At a robot's elbow this part joins two drives at right angles; distances count from the elbow axis, with x along the forearm. On that axis a reducer sits 60 mm to one side (132 mm pilot, sixteen M6 on 148) and its motor 68 mm to the other (70 mm pilot, four M6 on 90); the forearm's roll axis runs 80 mm across, with a hollow reducer at x = 194 (90 mm pilot, twelve M4 on 102), a 42 mm shaft bearing near x = 10 and a belt motor 70 mm further across. Cables enter from the side through a 78 mm plate at x = 61, 127 mm across. The elbow drive peaks at 620 N m, end stops strike with up to 20 kN at 104 mm radius, belt and motor need access, the air is dusty, and 1,500 are needed a year.

Two crossing bores must keep their angle and their 80 mm offset, so one A356 casting holds every drive face. A sand core forms the inside, with walls of about 7 mm and a 10 mm rim round the opening.

The elbow drive has a barrel of its own, bored through at 54 mm, so motor and reducer stay in line. The front wall is 16 mm thick to hold the M4 threads of the roll reducer, 11.5 mm deep. A bulkhead at x = 10, 14 mm thick at the motor's seat, carries both the shaft bearing and the belt motor, which keeps the belt's centre distance within one piece of metal.

The rear is cut off on a slope, 209 mm long and 120 mm wide. That one opening gives access to belt and belt motor, and takes a cover with six M4 screws. Two cast ears reach past the 104 mm stop radius, one for each end of travel.

The model, in build123d:

```python
"""Elbow housing. J3 is the elbow axis, here the Z axis; J4 is the forearm's roll axis, along x."""

from functools import cache
from math import atan2, copysign, cos, degrees, hypot, pi, radians, sin, sqrt, tan
from typing import NamedTuple
from build123d import *

ELBOW_OFFSET = 80  # J3 to the J4 line
DRAFT = 2
LEAD_IN = 0.5
PITCH = {3: 0.5, 4: 0.7, 5: 0.8, 6: 1, 8: 1.25, 10: 1.5, 16: 1.5, 25: 1.5}  # M16 and M25 are gland threads, EN 60423
DOWEL_FLOAT = 1  # a dowel's slot leaves so much each way along the radius; this part has none
ZERO_PIN = 6
X, Y, Z = Vector(1, 0, 0), Vector(0, 1, 0), Vector(0, 0, 1)


def facing(origin, out, x=None):
    """A face through origin that looks along out."""
    return Plane(origin, x_dir=x or (Y if abs(Vector(out).X) > 0.5 else X), z_dir=out)


def level(z, out=Z):
    return facing((0, 0, z), out)


def polar(radius, angle):
    return radius * cos(radians(angle)), radius * sin(radians(angle))


def ring(diameter, count, start=0):
    return [polar(diameter / 2, start + 360 * k / count) for k in range(count)]


def corners(width, height, *radius):
    return [(i * width / 2, j * height / 2, *radius) for i, j in ((1, 1), (-1, 1), (-1, -1), (1, -1))]


def mirrored(points):
    """The same places, seen from the other side."""
    return [(x, -y, *r) for x, y, *r in points]


class Holes(NamedTuple):
    """Like holes in one face. kind: drill, flat (a counterbore), ream, dowel (reamed blind), slot (for a dowel, toward the face's origin),
    seat (a bore with a lead-in), tap or tap through."""
    face: Plane
    at: list
    d: float
    depth: float
    kind: str = "drill"
    above: float = 0  # metal that stands over the face and is cleared too
    fine: float = 0  # the pitch of a fine thread

    @property
    def pitch(self):
        return self.fine or PITCH.get(self.d)

    @property
    def core(self):
        return self.d - (self.pitch if "tap" in self.kind else 0.2 * (self.kind in ("ream", "dowel")))

    @property
    def drilled(self):
        return self.depth + (1 if self.kind == "dowel" else 2.5 * self.pitch)


CENTRE = [(0, 0)]


def seat(face, d, depth, above=0):
    return Holes(face, CENTRE, d, depth, "seat", above)


def plug_hole(face, depth, kind="tap through", above=0):
    """For a taper plug DIN 906 M10 x 1."""
    return Holes(face, CENTRE, 10, depth, kind, above, 1)


class Motor(NamedTuple):
    frame: float
    flange: float
    stator: float  # stator, brake and encoder end so far behind the mounting face
    brake: float
    length: float
    cap: float
    pilot: float
    pilot_height: float
    circle: float
    screw: int
    shaft: float
    shaft_length: float
    end_screw: int

    @property
    def bolts(self):
        return ring(self.circle, 4, 45)


MOTOR_80 = Motor(80, 8, 88, 120, 145, 72, 70, 3, 90, 6, 19, 35, 5)


class Cycloid(NamedTuple):
    """Lengths run from the case's mounting face toward the output."""
    case: float
    flange: float
    spigot: float
    spigot_length: float
    nose: float
    nose_end: float
    carrier: float
    output: float
    bearing: float
    bore: float
    circle: float
    screw: int
    output_bolts: list
    output_screw: int
    seal: float  # the bore of the O-ring on the output face
    dowels: list
    ports: list  # grease ways through the carrier

    @property
    def bolts(self):
        return ring(self.circle, 16)


J3_CLUSTERS = [(x, j * y) for j in (1, -1) for x, y in ((-24, 35), (0, 37), (24, 35))]
J3_UNIT = Cycloid(159, 18, 132, 18, 134, 34, 118, 42, 128, 34, 148, 6, J3_CLUSTERS, 10, 40, [(38, 0)], [(-38, 0)])
PORT_D = 6


class Wave(NamedTuple):
    """A strain-wave unit. steps: diameter, from, to, counted from the mounting face toward the output."""
    steps: tuple
    bore: float
    hub: float
    output: float
    hollow: float
    shaft: float
    bolts: list
    screw: int
    output_bolts: list
    output_screw: int
    dowels: list


J4_UNIT = Wave(((90, -6, 0), (110, 0, 20), (94, 20, 36)), 86, 76, 42, 30, 44, ring(102, 12, 15), 4, ring(62, 8), 5, [polar(31, 22.5)])
BELT_PITCH = 3
J4_BELT = 300
MOTOR_TEETH = 44
J4_TEETH = 62


def pitch_radius(teeth):
    return teeth * BELT_PITCH / 2 / pi


def centres(belt, teeth):
    free = belt - (MOTOR_TEETH + teeth) * BELT_PITCH / 2
    return (free + sqrt(free ** 2 - 8 * (pitch_radius(teeth) - pitch_radius(MOTOR_TEETH)) ** 2)) / 4


J4_CENTRES = centres(J4_BELT, J4_TEETH)
SLIDE_BOLTS = [(x, y) for x in (-4, 12) for y in (-38, 38)]
BEARING_D = 42
BEARING_WIDTH = 7
BEARING_SEAT = BEARING_D - 0.02  # N7
J3_ZERO = (96, 206)  # the zero hole's radius, and its angle from the y axis
J3_SEAT = 60
SEAM_ENDS = ((-87, 48), (44, 211))
SEAM_LENGTH = hypot(SEAM_ENDS[1][0] - SEAM_ENDS[0][0], SEAM_ENDS[1][1] - SEAM_ENDS[0][1])
SEAM_ANGLE = degrees(atan2(SEAM_ENDS[1][1] - SEAM_ENDS[0][1], SEAM_ENDS[1][0] - SEAM_ENDS[0][0]))
SEAM_FACE = facing((Vector(SEAM_ENDS[0]) + Vector(SEAM_ENDS[1])) / 2, (*polar(1, SEAM_ANGLE + 90), 0), (*polar(1, SEAM_ANGLE), 0))
NOSE_X, NOSE_WALL, NOSE_THROAT = 194, 16, 76
ELBOW_ROWS = [(*SEAM_ENDS, 60, 5), ((-15, 0), (72, 205), 65, 4.5), ((65, -26), (106, 196), 66, 4), ((130, -9), (142, 184), 67, 3.2),
              ((165, 6), (170, 170), 68, 2.5), ((NOSE_X, 12), (NOSE_X, 148), 68, 2)]
ELBOW_WALL, SEAM_RIM = 6, 10
BARREL_RIM, J3_MOTOR_FACE = 94, -68
BARREL = [(0, J3_MOTOR_FACE), (58, J3_MOTOR_FACE), (62, -56, 10), (87, -22, 20), (88, 0), (86, BARREL_RIM, 3), (0, BARREL_RIM)]
BARREL_LUG, BARREL_LUG_SPAN = [(82, -14), (104, -6, 4), (104, 6, 4), (82, 14)], (36, 4)  # for the zero hole
BARREL_LUG_FACE = facing((0, 0, 0), Z, polar(1, J3_ZERO[1] + 90))
NOSE_COLLAR = [(64, 173), (70, 179, 4), (70, NOSE_X)]
J4_ZERO = (NOSE_X + 0.5, 61)  # a gauge pin across the seam between this nose and the forearm's root sets the roll axis to zero: the notch's x and floor radius
BARREL_ROOM = [(34, -48, 4), (58, -48, 4), (80, -19, 12), (80, 33, 4), (34, 33, 4)]
J3_TUNNEL = 54
ELBOW_EARS = [[(70, 34), (127, 22, 18), (127, -11, 12), (70, -9)], [(-20, 84), (-52, 94, 30), (-90, 86, 7), (-58, 55.5)]]
EAR_ROOT, EAR_OVERHANG = (0, 30), 63
ELBOW_CHEEK = [(0, 60), (75, 20, 20), (164, 55, 20), (168, 118, 40), (124, 160, 70), (56, 178, 30), (10, 135, 20)]
CHEEK_FACE = 69
CHEEK_RIB, CHEEK_RIB_FACE = [(16, 169, 2), (46, 155), (49, 162), (20, 176, 2)], 64
ELBOW_BOSSES = [(68, 214, 36), (136, 195, 30), (180, 175, 14)]  # x, top, half length
INLET_AT, INLET_D, INLET_FACE, INLET_HOLE = (61, 127), 78, 71, 52
INLET_PAD, INLET_BOLTS = INLET_D + 4, ring(68, 4)
BULKHEAD_X, BULKHEAD_THICKNESS = 10, 14
SHAFT_GUARD_D = 40
SHAFT_GUARD_BOSS = 38
LEDGE = [(117, -46, 6), (176, -46, 6), (176, 46, 6), (117, 46, 6)]  # the motor plate's seat
J4_PLATE_FACE = facing((BULKHEAD_X, ELBOW_OFFSET + J4_CENTRES, 0), -X, -Y)
J3_GLAND_AT, J3_GLAND_BOSS = (92, 48), 36
ELBOW_EARTHS, ELBOW_EARTH_PAD = [(-45, -41), (-62, -41)], [(-37, -62), (-37, -34, 5), (-70, -34, 5), (-70, -62)]  # inside the rim
INSPECTION_AT, INSPECTION_BOSS = (169, ELBOW_OFFSET), 17  # a key reaches the set screw of the J4 unit's input through this plugged hole
J3_OUTLET_FACE = facing((-84, -13, 42), -X)
ELBOW_COVER_BOLTS = [*corners(182, 80), (16, 55), (16, -55)]
USER_SOCKET_D, USER_SOCKET_BOSS, USER_SOCKET_FACE = 16, 26, facing((134, ELBOW_OFFSET, J3_MOTOR_FACE), -Z)
ELBOW_HOLES = {
    "J3 case recess": Holes(level(BARREL_RIM), CENTRE, J3_UNIT.case + 2, BARREL_RIM - J3_SEAT, "flat"),
    "J3 pilot": seat(level(J3_SEAT), J3_UNIT.spigot, J3_UNIT.spigot_length + 2),
    "J3 case screws": Holes(level(J3_SEAT), J3_UNIT.bolts, 6, 14, "tap"),
    "inlet screws": Holes(facing((*INLET_AT, INLET_FACE), Z), INLET_BOLTS, 4, 8, "tap"),
    "inspection plug": plug_hole(facing((*INSPECTION_AT, INLET_FACE), Z), 14),
    "outlet spot face": Holes(J3_OUTLET_FACE.offset(1), CENTRE, 14, 1, "flat", 3),
    "J3 grease outlet": plug_hole(J3_OUTLET_FACE, 10, "tap"),
    "outlet way": Holes(J3_OUTLET_FACE, CENTRE, PORT_D, 28, "flat"),
    "J3 motor pilot": seat(level(J3_MOTOR_FACE, -Z), MOTOR_80.pilot, MOTOR_80.pilot_height + 1),
    "J3 motor screws": Holes(level(J3_MOTOR_FACE, -Z), MOTOR_80.bolts, 6, 14, "tap"),
    "J3 motor gland": Holes(facing((*J3_GLAND_AT, J3_MOTOR_FACE), -Z), CENTRE, 25, 16, "tap through"),
    "user socket": Holes(USER_SOCKET_FACE, CENTRE, USER_SOCKET_D, 10, "tap through"),
    "J3 zero hole": Holes(BARREL_LUG_FACE.offset(BARREL_LUG_SPAN[0]), [(J3_ZERO[0], 0)], ZERO_PIN, sum(BARREL_LUG_SPAN), "ream"),
    "J4 zero notch": Holes(facing((J4_ZERO[0], ELBOW_OFFSET, -NOSE_COLLAR[-1][0]), -Z), CENTRE, ZERO_PIN, NOSE_COLLAR[-1][0] - J4_ZERO[1], "flat"),
    "J4 pilot": seat(facing((NOSE_X, ELBOW_OFFSET, 0), X), J4_UNIT.steps[0][0], 7),
    "J4 unit screws": Holes(facing((NOSE_X, ELBOW_OFFSET, 0), X), J4_UNIT.bolts, 4, 11.5, "tap"),
    "shaft bearing seat": seat(facing((BULKHEAD_X - 2, ELBOW_OFFSET, 0), -X), BEARING_SEAT, BEARING_WIDTH + 2),
    "shaft guard seat": Holes(facing((BULKHEAD_X, ELBOW_OFFSET, 0), -X), CENTRE, SHAFT_GUARD_D + 0.1, SHAFT_GUARD_BOSS - BULKHEAD_X, "flat"),
    "tooling holes": Holes(facing((BULKHEAD_X - 2, ELBOW_OFFSET, 0), -X), [polar(31, a) for a in (45, 122, 238, 315)], 5, BULKHEAD_THICKNESS + 2),
    "motor plate screws": Holes(J4_PLATE_FACE, SLIDE_BOLTS, 4, 10, "tap"),
    "cover screws": Holes(SEAM_FACE, ELBOW_COVER_BOLTS, 4, 9.5, "tap"),
    "earth spot faces": Holes(SEAM_FACE, ELBOW_EARTHS, 15, 0.5, "flat"),
    "earth screws": Holes(SEAM_FACE.offset(-0.5), ELBOW_EARTHS, 5, 10, "tap"),
    "accessory holes": Holes(facing((ELBOW_BOSSES[0][0], ELBOW_BOSSES[0][1], 0), Y), [(0, -24), (0, 24)], 6, 8, "tap", 2),
}


def outline(points, plane=Plane.XY):
    """A sketch through points (x, y), or (x, y, corner radius)."""
    if sum(a[0] * b[1] - a[1] * b[0] for a, b in zip(points, [*points[1:], points[0]])) < 0:
        points = points[::-1]
    with BuildSketch() as sketch:
        with BuildLine():
            Polyline([p[:2] for p in points], close=True)
        make_face()
        for x, y, radius in (p for p in points if len(p) > 2):
            fillet(sketch.vertices().sort_by_distance((x, y, 0))[0], radius)
    return plane * sketch.face()


def turned(points, plane=Plane.XY, mode=Mode.ADD):
    """Revolves the outline (radius, height) about the plane's normal."""
    revolve(plane * outline(points, Plane.XZ), Axis(plane.origin, plane.z_dir), mode=mode)


def raised(points, plane, height, taper=0, mode=Mode.ADD):
    extrude(outline(points, plane), abs(height), dir=plane.z_dir * copysign(1, height), taper=taper, mode=mode)


def round_bar(d, start, end, plane=Plane.XY, mode=Mode.ADD):
    with Locations(plane.offset((start + end) / 2)):
        Cylinder(d / 2, abs(end - start), mode=mode)


def boss(d, start, end, plane=Plane.XY, mode=Mode.ADD):
    """A round boss with draft, d across at its end."""
    turned([(0, start), (d / 2 + abs(end - start) * tan(radians(DRAFT)), start), (d / 2, end), (0, end)], plane, mode)


def slab(points, plane, up, down, edge=0):
    """An outline drawn both ways from the parting, with draft and rounded edges."""
    with BuildPart() as part:
        raised(points, Plane.XY, up, DRAFT)
        raised(mirrored(points), level(0, -Z), down, DRAFT)
        if edge:
            faces = part.faces().sort_by(Axis.Z)
            fillet(faces[0].edges() + faces[-1].edges(), edge)
    return plane * part.part


def slot_outlines(h, inset=0):
    with BuildSketch() as sketch:
        for x, y in h.at:
            with Locations((x, y)):
                SlotCenterToCenter(2 * DOWEL_FLOAT, h.d - 2 * inset, rotation=degrees(atan2(y, x)))
    return [h.face * face for face in sketch.faces()]


def machine(*patterns):
    """Cuts holes, slots and seats, in the order given."""
    for h in patterns:
        if h.kind == "slot":
            extrude(slot_outlines(h), h.depth, dir=-h.face.z_dir, mode=Mode.SUBTRACT)
            continue
        r, top = h.d / 2, h.above
        shape = [(r, top), (r, -h.depth), (0, -h.depth)]
        if h.kind == "seat":
            shape = [(r + LEAD_IN + top, top), (r, -LEAD_IN), *shape[1:]]
        if h.kind in ("tap", "dowel"):
            shape = [*shape[:2], (h.core / 2, -h.depth), (h.core / 2, -h.drilled), (0, -h.drilled)]
        tool = Solid.revolve(outline([(0, top), *shape], Plane.XZ), 360, Axis.Z)
        add([h.face.location * Pos(x, y) * tool for x, y in h.at], mode=Mode.SUBTRACT)


def section(low, high, half, fullness, inset=0):
    """A full oval that stands on the line low-high of the XY plane, half high to each side; its flanks lean in by the draft."""
    a, b = Vector(low), Vector(high)
    along, reach, half = (b - a).normalized(), (b - a).length / 2 - inset, half - inset
    lean, edges = half * tan(radians(DRAFT)), []
    for way in (1, -1):
        fine = []
        for k in range(401):
            rise = sin(k * pi / 400) ** (2 / fullness) if 0 < k < 400 else 0
            run = copysign(abs(cos(k * pi / 400)) ** (2 / fullness), 200 - k)
            fine.append((a + b) / 2 + along * (reach - lean * rise) * run + Z * way * half * rise)
        path = Wire.make_polygon(fine, close=False)
        ends = [(Z * way * half * s - along * lean).normalized() * path.length / 12 for s in (1, -1)]
        edges.append(Edge.make_spline([path @ (k / 12) for k in range(13)], ends, parameters=list(range(13)), scale=False))
    return Face(Wire(edges))


def lean(height):
    return abs(height) * tan(radians(DRAFT))


@cache
def elbow_body(stock=0):
    with BuildPart() as part:
        loft([section(*row) for row in ELBOW_ROWS])
        turned(BARREL, facing((0, 0, 0), Z, -Y))
        if stock:
            boss(2 * (BARREL[1][0] - lean(stock)), J3_MOTOR_FACE, J3_MOTOR_FACE - stock, facing((0, 0, 0), Z, -Y))
        for ear, root in zip(ELBOW_EARS, EAR_ROOT):
            with BuildPart():
                raised(ear, level(root), BARREL_RIM - 2 - root, DRAFT)
                raised(corners(2 * SEAM_LENGTH, 2 * EAR_OVERHANG), SEAM_FACE, 50, mode=Mode.SUBTRACT)
        for x, top, half in ELBOW_BOSSES:
            add(slab([(x - 13, top - 34), (x + 11, top - 34), (x + 10, top, 5), (x - 10, top, 5)], Plane.XY, half, half, 3))
        raised(ELBOW_CHEEK, level(48), CHEEK_FACE - 48, 18)
        raised(CHEEK_RIB, level(50), CHEEK_RIB_FACE - 50, 2 * DRAFT)
        boss(INLET_PAD, 40, INLET_FACE + stock, facing((*INLET_AT, 0), Z))
        boss(INSPECTION_BOSS, 55, INLET_FACE, facing((*INSPECTION_AT, 0), Z))
        boss(J3_GLAND_BOSS, -50, J3_MOTOR_FACE - stock, facing((*J3_GLAND_AT, 0), Z))
        boss(USER_SOCKET_BOSS, -15, stock, USER_SOCKET_FACE)
        turned([(0, NOSE_COLLAR[0][1]), *NOSE_COLLAR, (0, NOSE_X)], facing((0, ELBOW_OFFSET, 0), X))
        add(slab(BARREL_LUG, BARREL_LUG_FACE, *BARREL_LUG_SPAN))
    return part.part


@cache
def elbow_room():
    j4_line = facing((0, ELBOW_OFFSET, 0), X)
    with BuildPart() as bulkhead:  # carries the J4 motor and the drive shaft's bearing
        with BuildSketch(j4_line.offset(BULKHEAD_X - 2)):
            with Locations((14, 0)):
                Rectangle(140, 150)
            add(outline([(27, -20, 3), (37, -20), (37, -32, 3), (120, -32), (120, 32), (37, 32, 3), (37, 20), (27, 20, 3)]), mode=Mode.SUBTRACT)
            with Locations((5, 53), (5, -53)):
                RectangleRounded(56, 44, 8, mode=Mode.SUBTRACT)
            Circle(BEARING_D / 2 - 2.5, mode=Mode.SUBTRACT)
        extrude(amount=BULKHEAD_THICKNESS + 2)
        turned(sleeve(BEARING_D - 5, SHAFT_GUARD_D + 10, BULKHEAD_X, SHAFT_GUARD_BOSS), j4_line)
    with BuildPart() as part:
        loft([section(*row, ELBOW_WALL + 1 if k else SEAM_RIM) for k, row in enumerate(ELBOW_ROWS)])
        round_bar(300, NOSE_X - NOSE_WALL, NOSE_X + 1, j4_line, Mode.SUBTRACT)
        round_bar(NOSE_THROAT, NOSE_X - NOSE_WALL - 2, NOSE_X, j4_line)
        turned([(0, -70), (66, -70), (66, -46), (40, -46), (40, 33), (86, 33), (86, 70), (0, 70)], facing((0, 0, 0), Z, -Y), Mode.SUBTRACT)
        turned(BARREL_ROOM, facing((0, 0, 0), Z, -Y))
        add(bulkhead.part, mode=Mode.SUBTRACT)
        round_bar(INLET_PAD, INLET_FACE - 14, INLET_FACE, facing((*INLET_AT, 0), Z), Mode.SUBTRACT)
        round_bar(INLET_HOLE, 40, INLET_FACE, facing((*INLET_AT, 0), Z))
        for x, y in ELBOW_COVER_BOLTS:
            round_bar(16, -16, 1, Plane(SEAM_FACE.location * Pos(x, y)), Mode.SUBTRACT)
        raised(ELBOW_EARTH_PAD, SEAM_FACE.offset(1), -17, mode=Mode.SUBTRACT)
    return part.part


def sleeve(bore, d, start, end):
    return [(bore / 2, start), (d / 2, start), (d / 2, end), (bore / 2, end)]


with BuildPart() as part:
    add(elbow_body())
    add(elbow_room(), mode=Mode.SUBTRACT)
    round_bar(J3_TUNNEL, J3_MOTOR_FACE, BARREL_RIM, mode=Mode.SUBTRACT)
    raised(LEDGE, Plane.YZ.offset(BULKHEAD_X), -3, mode=Mode.SUBTRACT)
    machine(*ELBOW_HOLES.values())

result = part.part
```
